Four motor leads, 1.8 across and 3.4 apart in a row, leave a servo motor's stator frame upward through this outlet, which must hold against tugs on them. Take y = 0 on the frame's flat top and z = 0 at the row, with z rearward. The frame has a dovetail notch, 16.6 wide at the top, widening downward by 25 degrees a side and 4.3 deep; it starts at z = -1.6 and is open at z = 5.4, where the next housing begins. Inside, the leads rise at z = 3 and step forward to z = 0 between y = -2.2 and 5.7. Behind z = 2.9 an earth tag's tail crosses one side, up to 1.4 below the frame's top. Resin is poured in round the leads, under a rubber grommet 4 high. The top may stand 20 above the frame. Dust and splashes must stay out. Yearly need: 20,000.

The frame's notch is open at the rear, so the outlet slides in and needs no screws. Two rails, 2.5 deep, spread by 2.5 × tan 25° = 1.2 a side under the frame and take an upward pull. Behind z = 2.7 they are only 1.3 deep, which clears the earth tag. They have 0.1 of play, filled by sealant.

It is moulded in glass-filled PBT, flame class V0, with a forked slide for the dovetail's flanks. A plinth 21.6 wide and 2.2 high laps the frame's top round the notch and gives the sealant a face. A wall 1.3 thick closes the top 1.3 of the notch at the rear, and resin fills in below it.

Above the plinth stands a hollow block 18.2 wide, 15.7 high over the frame. Resin and grommet fill its chamber, and the leads pass its 1.6 roof through four 2.0 holes. A low bay behind the chamber gives the leads room to step forward.

The model, in CadQuery:

```python
"""Power outlet."""

import math
import cadquery as cq

BODY_HALF = 20
HOUSING_AT = 35
SLIGHT_DRAFT = 0.6
ROOT_R = 0.3
NOTCH_AT = 28
NOTCH_HALF = 8.3
NOTCH_ANGLE = 25
FOOT_PLAY, FOOT_WALL, RAIL_H, RAIL_END_AT = 0.1, 1.3, 2.5, 32.3
PLINTH_AT, PLINTH_W, PLINTH_H = 24.3, 21.6, 2.2
POWER_AT, POWER_L, POWER_W, POWER_TOP = 29.6, 9.2, 18.2, 35.7
OUTLET_WALL = 1.6
POWER_WIRE_D, POWER_PITCH = 1.8, 3.4
POWER_WIRES_X = [(k - 1.5) * POWER_PITCH for k in range(4)]
OUTLET_EDGE = 0.6


def tan(degrees):
    return math.tan(math.radians(degrees))


def level(y):
    """The plane at height y, facing up; its x is the piece's z and its y the piece's x."""
    return cq.Workplane(cq.Plane(origin=(0, y, 0), xDir=(0, 0, 1), normal=(0, 1, 0)))


def rounded_rect(length, width, radius):
    return cq.Sketch().rect(length, width).vertices().fillet(radius).reset()


def dovetail(half, depth):
    """From the frame's top to depth below it; half is its half width where it meets that face."""
    side = [(half + depth * tan(NOTCH_ANGLE), -depth), (half, 0)]
    return cq.Sketch().polygon(side + [(-x, y) for x, y in side[::-1]] + side[:1])


def power_chamber():
    """The room in the power outlet; z = 0 at the wires, y = 0 on the frame's top."""
    room = (
        level(0)
        .placeSketch(rounded_rect(POWER_L - 2 * OUTLET_WALL + 0.4, 2 * (NOTCH_HALF - FOOT_PLAY - FOOT_WALL), 0.8))
        .extrude(POWER_TOP - BODY_HALF - OUTLET_WALL, taper=SLIGHT_DRAFT)
        .faces(">Y").edges().fillet(ROOT_R)
    )
    bay = (  # the wires lean back through this bay
        level(0)
        .center((HOUSING_AT - FOOT_WALL - POWER_AT) / 2, 0)
        .placeSketch(rounded_rect(HOUSING_AT - FOOT_WALL - POWER_AT, 2 * POWER_WIRES_X[-1] + POWER_WIRE_D + 0.6, 0.5))
        .extrude(PLINTH_H - 0.9)
    )
    return room.union(bay)


rear, neck = HOUSING_AT - POWER_AT, NOTCH_HALF - FOOT_PLAY
front = NOTCH_AT + FOOT_PLAY - POWER_AT

plinth = (
    level(0)
    .center((PLINTH_AT + HOUSING_AT) / 2 - POWER_AT, 0)
    .placeSketch(rounded_rect(HOUSING_AT - PLINTH_AT, PLINTH_W, OUTLET_EDGE))
    .extrude(PLINTH_H)
)
tower = (
    level(PLINTH_H)
    .placeSketch(rounded_rect(POWER_L + 0.2, POWER_W, 1))
    .extrude(POWER_TOP - BODY_HALF - PLINTH_H, taper=SLIGHT_DRAFT)
    .faces(">Y").edges().fillet(OUTLET_EDGE)
)
outlet = plinth.union(tower)

for height, end in ((RAIL_H, RAIL_END_AT - POWER_AT), (FOOT_WALL, rear)):  # two rails slide into the frame; they are lower over the earth tag
    rails = (
        cq.Workplane("XY", origin=(0, 0, front))
        .placeSketch(dovetail(neck, height).rect(2 * (neck - FOOT_WALL), 2 * RAIL_H, mode="s"))
        .extrude(end - front)
    )
    outlet = outlet.union(rails)

closure = (  # closes the notch behind the wires
    cq.Workplane("XY", origin=(0, 0, rear - FOOT_WALL))
    .placeSketch(dovetail(neck, FOOT_WALL))
    .extrude(FOOT_WALL)
)
wire_holes = (
    level(POWER_TOP - BODY_HALF)
    .pushPoints([(0, x) for x in POWER_WIRES_X])
    .circle(POWER_WIRE_D / 2 + 0.1)
    .extrude(-OUTLET_WALL)
)

result = outlet.union(closure).cut(power_chamber()).cut(wire_holes)
```
